The fuselage of a 40 kg drone is glued from an upper and a lower shell, 0.9 thick, which meet at mid height. One member along each side must back this seam and line up six cross frames while the glue sets. The outer half width there is 76 at y = -827, 102 at -700, 119 at -520, 122 at -300, 118 at 150 and 112 at 500. Frames 6 thick stand at y = -763, -563, -363, -118 and 315, and one 9 thick at 495; each has a slot open to the skin, 8 deep and 6.15 high, centred on the seam. A deck with 0.7 kg of electronics rests on the pair between the first two frames, at up to 3.8 g. 80 pieces a year.

The load runs along the piece, so spruce with its grain lengthwise suits it better than plywood, and it is lighter. Laser cutting gives the curved edge and the slots in one pass, without a bending jig.

The outer edge follows the inside of the skin, less the glue line, from just ahead of the first frame to the rear end. At 6 thick it fills the frames' slots and gives each shell 3 mm of glued edge.

The width is 16. Half of it, 8, is cut away from the inner side at each frame and meets the frame's own 8 deep slot: a half lap that fixes the places of the first five frames along the fuselage. The last lap runs out at the rear end, so its one shoulder stops the 9 thick frame only from moving forward; that frame is held against it until the glue has set.

The deck puts about 13 N on each member over a span of 194. That bends it by 0.3 N m, or 3 MPa over 96 mm³, which is little for spruce.

Both faces are alike, so one piece turned over serves the other side.

The part in FreeCAD (millimetres):

```python
"""Longeron."""

import math
import FreeCAD as App
import Part
from FreeCAD import Vector

BOND = 0.12  # epoxy line between a skin and what it lies on
PLAY = 0.15  # of a slot or bore over what is bonded into it
PLY = 6
THICK = 9
LEAN = math.tan(math.radians(3))  # draft at the rim of a shell


class Hull:
    def __init__(self, rows, mid, wall):
        self.rows = rows
        self.mid = mid
        self.wall = wall


POD = Hull(((-922, 0, 110, 110), (-897, 44, 73, 130), (-827, 76, 49, 159), (-700, 102, 29, 192), (-520, 119, 18, 223), (-300, 122, 15, 239),
            (-80, 120, 16, 248), (150, 118, 18, 253), (320, 116, 23, 255), (500, 112, 38, 253)), 110, 0.9)
POD_END = 499.6
NOSE_FRAME_Y = -763
BAY_FRAME_YS = (-563, -363)
WING_FRAME_YS = (-118, 315)
FIREWALL_Y = 500
FACING = 0.3
LONGERON = 16
FIREWALL_YS = (FIREWALL_Y - FACING - THICK, FIREWALL_Y - FACING)
FRAME_PLACES = [(NOSE_FRAME_Y, PLY), *((y, PLY) for y in BAY_FRAME_YS + WING_FRAME_YS), (sum(FIREWALL_YS) / 2, THICK)]


def through(xs, ys, x):
    """The value at x on a smooth curve through the points, which never overshoots them."""
    rates = [(d - c) / (b - a) for a, b, c, d in zip(xs, xs[1:], ys, ys[1:])]
    slopes = [rates[0], *(2 * p * q / (p + q) if p * q > 0 else 0 for p, q in zip(rates, rates[1:])), rates[-1]]
    k = min(max(sum(a <= x for a in xs) - 1, 0), len(rates) - 1)
    h = xs[k + 1] - xs[k]
    t = (x - xs[k]) / h
    return (1 + 2 * t) * (1 - t) ** 2 * ys[k] + t * (1 - t) ** 2 * h * slopes[k] + t * t * (3 - 2 * t) * ys[k + 1] + t * t * (t - 1) * h * slopes[k + 1]


def spline(points):
    curve = Part.BSplineCurve()
    curve.interpolate(Points=points, Parameters=[float(k) for k in range(len(points))])
    return curve.toShape()


def station(hull, y, inset=0.0):
    """Place, half width, depth and height of a hull's section, inset under its skin."""
    nose = hull.rows[0][0]
    roots = [math.sqrt(row[0] - nose) for row in hull.rows]
    outlines = ([row[1] for row in hull.rows], [hull.mid - row[2] for row in hull.rows], [row[3] - hull.mid for row in hull.rows])
    sizes, after = ([through(roots, line, math.sqrt(at - nose)) for line in outlines] for at in (y, y + 0.001))
    slopes = [(b - a) / 0.001 for a, b in zip(sizes, after)]
    shift = inset * math.sin(math.atan(sum(slopes) / 3)) * max(0, 1 - (y - nose) / 100)
    return (y + shift, *(r + s * shift - inset * math.hypot(1, s) for r, s in zip(sizes, slopes)))


def longeron_edge(y):
    return station(POD, y, POD.wall + BOND)[1] - LEAN * PLY / 2


ys = [NOSE_FRAME_Y - 15 + (POD_END - NOSE_FRAME_Y + 15) * k / 40 for k in range(41)]
outer, inner = ([Vector(longeron_edge(y) - width, y, 0) for y in ys] for width in (0, LONGERON))
profile = Part.Face(Part.Wire([spline(outer), Part.makeLine(outer[-1], inner[-1]), spline(inner), Part.makeLine(inner[0], outer[0])]))
longeron = profile.extrude(Vector(0, 0, PLY / 2)).fuse(profile.extrude(Vector(0, 0, -PLY / 2)))

slots = []
for y, thickness in FRAME_PLACES:
    width = thickness + PLAY
    slots.append(Part.makeBox(LONGERON, width, PLY, Vector(longeron_edge(y) - 1.5 * LONGERON, y - width / 2, -PLY / 2)))

result = longeron.cut(slots).removeSplitter()
Part.show(result)
```
